On a spraying drone, two 8 mm hoses pass a cast arm neck on their way to the nozzles. One part has to hold both, 40,000 a year.

Datum: the centre of the neck's rounded top, at the station of its two fixing threads.
- Neck section there: half round of radius 32.4 mm on top, parallel cheeks below it, underside 49.4 mm below the datum at its middle and 0.7 mm higher at the cheeks, with 2.5 mm corner radii.
- Going outboard, the radius grows 0.02 mm and the depth 0.16 mm for each mm of length.
- Fixing: an M3 thread in each cheek, 5 mm below the datum.
- Hose centres: 40 mm to each side and 19 mm below the datum, running along the neck.
- The part goes on from the inboard end, before the neck is bolted to the frame.
- Outdoors, with pesticide, rain and vibration.

The neck grows outboard, so a closed ring pushed on from the inboard end wedges itself in place. The ring follows the neck's taper inside, and while it is dry the two M3 screws only have to stop it backing off. PA6 grows by about 0.7% as it takes up 3% of water, which is 0.45 mm over the neck's 65 mm width and 0.57 mm over its 82 mm height. The height grows 0.18 mm per mm, so the band would wedge again about 3 mm further outboard, but the screws in their 3.4 mm holes let it move only 0.2 mm. The screws then hold the band by drawing its cheeks in, so they are set with thread lock. It needs no hinge or clasp.

I make it 8 mm wide and 2.5 mm thick in unfilled PA6, which gives a little as it wedges home. A pad on each cheek brings the thickness to 4.5 mm under the screw head, with a 3.4 mm clearance hole.

The hose eyes have an 8 mm bore and 13.5 mm outside diameter. With their centres 40 mm out they merge into the band's sides, while the hose stays 3.6 mm clear of the casting. Bores and pads carry draft along the neck, so the band is moulded over a tapered core and drawn in that direction. The screw holes lie across it and are drilled afterwards.

CAD program (build123d, mm):

```python
"""Stub band. It wedges onto the neck's taper, and carries a hose on each side.
x points outboard, y down and z to the side; the brief's datum is at (-38, 0, 0)."""

import math
from build123d import *

def sin(degrees):
    return math.sin(math.radians(degrees))


def cos(degrees):
    return math.cos(math.radians(degrees))


def tan(degrees):
    return math.tan(math.radians(degrees))


DRAFT, CORE_DRAFT = 1.2, 0.6
SIDES = (1, -1)
UP = (0, 0, 1)
DOWN = (0, 0, -1)
AFT = (-1, 0, 0)
BEAM_Z, BEAM_H = 538, 60
END_X = 265
END_W = 40
END_OUT = END_X + END_W / 2
MIDDLE_RISE = 9
MIDDLE_NECK = 158
FORK_R = 33
FORK_EDGE = 54
FORK_MOUTH = 42
STUB_BAND_X, STUB_BAND, STUB_EYE, STUB_BAND_SCREW_Y = -34, (8, 2.5), (19, 40), 5
HOSE_D = 8


def at(origin, z=UP, x=None):
    """A place whose z axis, and x axis if given, point as named."""
    return Location(Plane(origin=origin, z_dir=z, x_dir=x))


def point(place, *xyz):
    return (place * Pos(*xyz)).position


def way(place, *xyz):
    return (point(place, *xyz) - place.position).normalized()


def outline(points, radius=0, plane=Plane.XY):
    """A polygon with rounded corners."""
    turn = sum(a[0] * b[1] - a[1] * b[0] for a, b in zip(points, points[1:] + points[:1]))
    with BuildSketch(plane) as sketch:
        Polygon(*(points if turn > 0 else points[::-1]), align=None)
        if radius:
            fillet(sketch.vertices(), radius)
    return sketch.sketch


def oblong(length, width, x=0, y=0):
    return [(x + sx * length / 2, y + sy * width / 2) for sx, sy in ((-1, -1), (1, -1), (1, 1), (-1, 1))]


def turned(profile, place=Location(), mode=Mode.ADD):
    """Revolves (radius, height) points about the z axis of a place."""
    revolve(place * outline(profile, plane=Plane.XZ), Axis(place.position, way(place, *UP)), mode=mode)


def boss(place, d, height, draft=DRAFT, mode=Mode.ADD):
    """A round boss or cored hole that narrows along z."""
    turned([(0, 0), (d / 2, 0), (d / 2 - abs(height) * tan(draft), height), (0, height)], place, mode)


def hole(start, along, d, depth, **more):
    return {"at": tuple(start), "along": tuple(along), "d": d, "depth": depth, **more}


def drill(holes):
    for h in holes:
        place, d = at(h["at"], h["along"]), h.get("ream", h["d"])
        boss(place, d, h["depth"], 0, Mode.SUBTRACT)
        if "tap" in h:
            boss(place, h["tap"], h["tap_depth"], 0, Mode.SUBTRACT)


def end(sx):
    """The front end of the frame, or the rear, which is the same turned round."""
    return Rot(Z=0 if sx > 0 else 180)


def middle_arm(sx):
    return end(sx) * Pos(END_OUT, 0, BEAM_Z) * Rot(Y=-MIDDLE_RISE) * Pos(MIDDLE_NECK, 0, 0)


def middle_hinge(sx):
    return middle_arm(sx) * Rot(X=-90)


def fork_section(plane, r=FORK_R, edge=FORK_EDGE):
    """The neck's section: round on top (-y), with flat cheeks down to the underside (+y)."""
    with BuildSketch(plane) as section:
        with BuildLine():
            ThreePointArc((0, r), (-r, 0), (0, -r))
            FilletPolyline((0, -r), (edge - r * tan(DRAFT), -r), (edge, 0), radius=2.5)
            FilletPolyline((edge, 0), (edge - r * tan(DRAFT), r), (0, r), radius=2.5)
        make_face()
    return section.sketch


STUB_FOOT = middle_hinge(1).inverse() * at((END_OUT, 0, BEAM_Z), (1, 0, 0), DOWN)
STUB_KNEE = (FORK_EDGE * cos(MIDDLE_RISE) - BEAM_H / 2) / sin(MIDDLE_RISE) - MIDDLE_NECK  # the belly runs level up to here


def stub_radius(x):
    return FORK_R - (FORK_R - BEAM_H / 2) * (STUB_KNEE - x) / (STUB_KNEE + MIDDLE_NECK)


STUB_BAND_SCREWS = [at((x, STUB_BAND_SCREW_Y, s * stub_radius(x)), (0, 0, s)) for s in SIDES for x in [STUB_BAND_X - STUB_BAND[0] / 2]]
STUB_BAND_PAD = 4.5
STUB_BAND_HOLES = [hole(point(p, 0, 0, STUB_BAND_PAD), way(p, *DOWN), 3.4, STUB_BAND_PAD + 2) for p in STUB_BAND_SCREWS]


def stub_sections(grow=0):
    foot = fork_section(Plane(STUB_FOOT), BEAM_H / 2 + grow, BEAM_H / 2 + grow)
    return [foot, *(fork_section(Plane.YZ.offset(x), FORK_R + grow, FORK_EDGE + grow) for x in (STUB_KNEE, FORK_MOUTH + 2))]


machined = True

wide, thick = STUB_BAND
with BuildPart() as band:
    loft(stub_sections(thick), ruled=True)
    extrude(outline(oblong(200, 200), plane=Plane.YZ.offset(STUB_BAND_X)), -wide, mode=Mode.INTERSECT)
    for s, screw in zip(SIDES, STUB_BAND_SCREWS):
        pad = oblong(8, STUB_BAND_PAD, STUB_BAND_SCREW_Y, screw.position.Z + s * STUB_BAND_PAD / 2)
        extrude(outline(pad, plane=Plane.YZ.offset(STUB_BAND_X)), -wide, taper=CORE_DRAFT)
        eye = at((STUB_BAND_X, STUB_EYE[0], s * STUB_EYE[1]), AFT)
        boss(eye, HOSE_D + 5.5, wide)
        boss(eye, HOSE_D, wide, -CORE_DRAFT, Mode.SUBTRACT)
    loft(stub_sections(), ruled=True, mode=Mode.SUBTRACT)
    drill(STUB_BAND_HOLES if machined else [])

result = band.part
```
